A small wheeled robot is heavy at the rear. A dead weight near its nose shall load the front caster.

- At least 270 g.
- It stands on two plastic posts, 7 mm across and 32 mm apart, each with a pilot hole 2.2 mm wide and 9.5 mm deep. The datum is the point midway between the post tops.
- Room: 26.5 mm to each side along the line of the posts, 13 mm across it to each side, and 34.5 mm up to a circuit board. Fixings must fit in as well.
- It must not work loose when the robot bumps into furniture at 0.3 m/s.
- Damp air, no standing water. Nobody sees it.
- 50,000 a year, at the lowest cost per gram.

Even if aluminium filled the whole room, 5.3 × 2.6 × 3.45 cm, it would weigh only 128 g. Steel does it and leaves height for the screw heads: 52 × 25 × 30 mm, less two holes, is 38.4 cm³ or 302 g.

A plain block needs no mould or die. It is sawn from mild steel flat bar, drilled in a jig and tumbled to take off the burrs. Zinc plating keeps damp air from rusting it.

Two 3.5 mm holes, 32 mm apart, run through the full 30 mm height and let 2.9 mm screws pass freely. Screws 38 mm long reach 8 mm into the posts, short of the bottom of their holes. Their heads end about 2 mm below the board. The block stays 0.5 mm clear of the room's sides, so an ordinary saw cut is close enough.

The part in build123d (millimetres):

```python
"""Counterweight."""

import math
from build123d import *

STEEP = 0.6
LAND = 2.6
WEIGHT = (52, 25, 30)
WEIGHT_PITCH = 32
WEIGHT_HOLE = 3.5


def both_sides(points):
    return [(side * x, y) for side in (1, -1) for x, y in points]


def outline(points, r=0):
    """A polygon with corners rounded to r; a third number rounds that one corner."""
    corners = [p[:2] for p in points]
    area = sum(a[0] * b[1] - a[1] * b[0] for a, b in zip(corners, corners[1:] + corners[:1]))
    with BuildSketch() as sketch:
        Polygon(*(corners if area > 0 else corners[::-1]), align=None)
        if r:
            fillet(sketch.vertices(), r)
        for x, y, *corner in points:
            if corner:
                fillet(sketch.vertices().sort_by_distance((x, y, 0))[0], corner[0])
    return sketch.sketch


def turned(points, *places, on=Plane.XY, mode=Mode.ADD):
    """Revolves a section of (radius, z) about the upright through each place."""
    solid = revolve(Plane.XZ * outline(points), Axis.Z, mode=Mode.PRIVATE)
    copies = [on.location * Pos(*p) * solid for p in places or [(0, 0)]]
    if mode != Mode.PRIVATE:
        add(copies, mode=mode)
    return copies


def hole(places, z0, z1, d, lead=0, draft=None, on=Plane.XY, mode=Mode.SUBTRACT, land=LAND):
    """Holes that open at z0, with a lead-in, and end at z1 with diameter d; unless a draft is given, they narrow to a straight land."""
    way, depth = math.copysign(1, z1 - z0), abs(z1 - z0)
    land = land if draft is None and depth > land + lead + 0.1 else 0
    mouth = d / 2 + (depth - land - lead) * math.tan(math.radians(STEEP if land else draft or 0))
    rim = [(mouth + lead, z0), (mouth, z0 + way * lead)] if lead else [(mouth, z0)]
    return turned([(0, z0), *rim, *([(d / 2, z1 - way * land)] if land else []), (d / 2, z1), (0, z1)], *places, on=on, mode=mode)


with BuildPart() as weight:
    Box(*WEIGHT, align=(Align.CENTER, Align.CENTER, Align.MIN))
    hole(both_sides([(WEIGHT_PITCH / 2, 0)]), 0, WEIGHT[2], WEIGHT_HOLE, draft=0)

result = weight.part
```
